Power, signals, welding current and gas enter a welding robot through one removable panel at the rear of its cast base. Design that panel.

Datum: the panel's centre on the machined rear face, y sideways, z up.

- The opening behind runs from y = −88 to 88 and z = −48 to 46 mm. The face around it is about 216 mm wide, from z = −66 to 69.
- M5 threads in the casting: y = −96, −37, 30 and 96, each at z = ±56.
- Two rectangular connectors at y = −66 and −8, z = 0. Their inserts are 32 × 78 mm. Each is held by four M4 × 8 screws at ±16 and ±51.5 mm from its centre, through a 4.5 mm flange.
- Welding socket at (58, 18): 30.7 mm neck with a 4.1 mm key reaching 17.4 mm from its centre, toward +y or −y.
- M12 unions at (58, −24) and (32, −35).
- Heavy cables hang from it; IP65; 400 a year.

The connector screws settle the thickness. They sit at z = ±51.5 mm, beyond the opening, so solid casting lies behind them and no nut can be fitted. They must thread into the panel itself. A screw of 8 mm less the 4.5 mm flange leaves 3.5 mm, so I take 4 mm plate: the screw ends just short of the casting, with five turns of M4 engaged. The same thickness keeps the panel stiff under hanging cables.

It is one flat laser-cut blank in S235, 206 × 126 mm, which overlaps the opening all round for a gasket. The connector cut-outs are 35 × 82 mm, with a 23 mm web between them. The welding socket gets a keyed hole, so that its plug can be twisted home without turning the socket. The unions get 12.5 mm holes. The eight M4 holes are tapped after cutting.

The part in CadQuery (millimetres):

```python
"""Connector plate. Origin: the panel's centre on the casting's rear face; x is the brief's y, y points down (the brief's -z), and z points out of the base."""

import math
import cadquery as cq

CLEAR = {5: 5.5}
PLATE_T, PLATE_W, PLATE_H, PLATE_Z = 4, 206, 124, 66
PLUG_YS = (-66, -8)
SOCKET_AT, GAS_AT, OUTLET_AT = (58, 84), (58, 42), (32, 31)  # welding socket, gas coupling and the waist's grease outlet (y, z); these heights and PLATE_Z, the panel's centre, count from the base's underside
SOCKET_HOLE, SOCKET_KEY_W, SOCKET_KEY_R = 31, 4.5, 18  # keyed cut-out of an insulated welding panel socket 35-50, EN 60974-12

PLATE_HOLES = [(y, z) for y in (-96, -37, 30, 96) for z in (-56, 56)]
CONNECTOR_HOLES = [(-16, -51.5), (16, -51.5), (16, 51.5), (-16, 51.5)]


def keyed_hole(u, v):
    """The welding socket's cut-out, with its notch along u."""
    r, half, c = SOCKET_HOLE / 2, SOCKET_KEY_W / 2, 0.5
    a, b = r + 0.4, half + c  # centre of the round at the notch's mouth
    lean = math.atan2(b, a) + math.acos((r + c) / math.hypot(a, b))
    middle = (lean + math.pi / 2) / 2
    rim = (r * math.cos(lean), r * math.sin(lean))
    mouth = (a - c * math.cos(lean), b - c * math.sin(lean))
    mouth_mid = (a - c * math.cos(middle), b - c * math.sin(middle))
    end = SOCKET_KEY_R - c
    corner_mid = (end + c * math.sqrt(0.5), half - c + c * math.sqrt(0.5))
    return (
        cq.Workplane("XY", origin=(u, v, 0))
        .moveTo(SOCKET_KEY_R, c - half)
        .lineTo(SOCKET_KEY_R, half - c)
        .threePointArc(corner_mid, (end, half))
        .lineTo(a, half)
        .threePointArc(mouth_mid, mouth)
        .lineTo(*rim)
        .threePointArc((-r, 0), (rim[0], -rim[1]))
        .lineTo(mouth[0], -mouth[1])
        .threePointArc((mouth_mid[0], -mouth_mid[1]), (a, -half))
        .lineTo(end, -half)
        .threePointArc((corner_mid[0], -corner_mid[1]), (SOCKET_KEY_R, c - half))
        .close()
        .extrude(PLATE_T)
    )


sockets = [(y, PLATE_Z - z) for y, z in (GAS_AT, OUTLET_AT)]
taps = [(y + u, v) for y in PLUG_YS for u, v in CONNECTOR_HOLES]

# heavy-duty connector, size 16 B
cut_outs = (
    cq.Workplane("XY")
    .pushPoints([(y, 0) for y in PLUG_YS])
    .rect(35, 82)
    .extrude(PLATE_T)
    .edges("|Z")
    .fillet(2)
)

plate = (
    cq.Workplane("XY")
    .rect(PLATE_W, PLATE_H + 2)
    .extrude(PLATE_T)
    .edges("|Z")
    .fillet(6)
    .cut(cut_outs)
    .cut(keyed_hole(SOCKET_AT[0], PLATE_Z - SOCKET_AT[1]))
)

holes = cq.Workplane("XY").pushPoints(PLATE_HOLES).circle(CLEAR[5] / 2).extrude(PLATE_T)
socket_holes = cq.Workplane("XY").pushPoints(sockets).circle(12.5 / 2).extrude(PLATE_T)
tapped = cq.Workplane("XY").pushPoints(taps).circle(4 / 2).extrude(PLATE_T)

result = plate.cut(holes).cut(socket_holes).cut(tapped)
```
